Two of these contacts on the flank of a robotic mower take 7 A from its charging station, several times a day, in rain and with grass on them. Each is moulded into a plastic holder: from the holder's outer end face, the datum, the plastic grips it over 24 mm in a nose that is 26.3 mm wide and 6.3 mm thick at that face. Inside, it must pass a 12 mm hole in the chassis wall, which lies 39 to 42.3 mm from the datum, and offer an M3 screw place for a ring terminal 49 mm from the datum, while the station's spring presses on its outer end and friction pulls at it when the mower leaves. The yearly need is 20,000.

The whole way from station to terminal is straight, so the contact is a flat piece blanked from 2 mm brass strip, without a bend. C260 conducts well and blanks cleanly; tumbling takes off the burrs, and nickel plating keeps the face from tarnishing in the rain.

The narrowest place is beside the terminal's 3.2 mm hole: (10 - 3.2) x 2 = 13.6 mm², so 7 A is only 0.5 A/mm². Stiffness and grip set the sizes, not heat.

The shank is 21 mm wide. Outside the plastic it widens to a head of 24 mm, 3.5 mm deep with rounded corners. The head's shoulders rest on the holder's end face, so the station can't push the contact in. A 5 mm hole in the gripped length fills with plastic and keeps it from being pulled out.

The tag is 10 mm wide, 10.2 across its corners, and passes the 12 mm hole.

The model, in FreeCAD:

```python
"""Contact. y runs outward from the mower's centre line, and the holder's end face, the datum, is at y = 246; the strip lies on z = 0."""

import FreeCAD as App
import Part
from FreeCAD import Vector

SMALL_CLEAR_D = 3.2
TONGUE_Y = 246
CONTACT_T = 2.0

CONTACT_HALF = [(5, 192), (5, 208), (10.5, 208), (10.5, TONGUE_Y), (12, TONGUE_Y), (12, TONGUE_Y + 3.5)]
CONTACT_OUTLINE = [*CONTACT_HALF, *[(-x, y) for x, y in reversed(CONTACT_HALF)]]
CORNER_R = 1.5
TAG_Y = 197
CONTACT_HOLES = [(TAG_Y, SMALL_CLEAR_D), (232, 5)]  # y and diameter; the holder's plastic keys into the second

spots = [Vector(x, y, 0) for x, y in CONTACT_OUTLINE]
contact = Part.Face(Part.makePolygon(spots + spots[:1])).extrude(Vector(0, 0, CONTACT_T))

# the two upright edges at the outer end
corners = [e for e in contact.Edges
           if abs(e.CenterOfMass.y - (TONGUE_Y + 3.5)) < 0.01 and abs(e.CenterOfMass.z - CONTACT_T / 2) < 0.01]
contact = contact.makeFillet(CORNER_R, corners)

for y, d in CONTACT_HOLES:
    contact = contact.cut(Part.makeCylinder(d / 2, CONTACT_T + 2, Vector(0, y, -1)))

result = contact
Part.show(result)
```
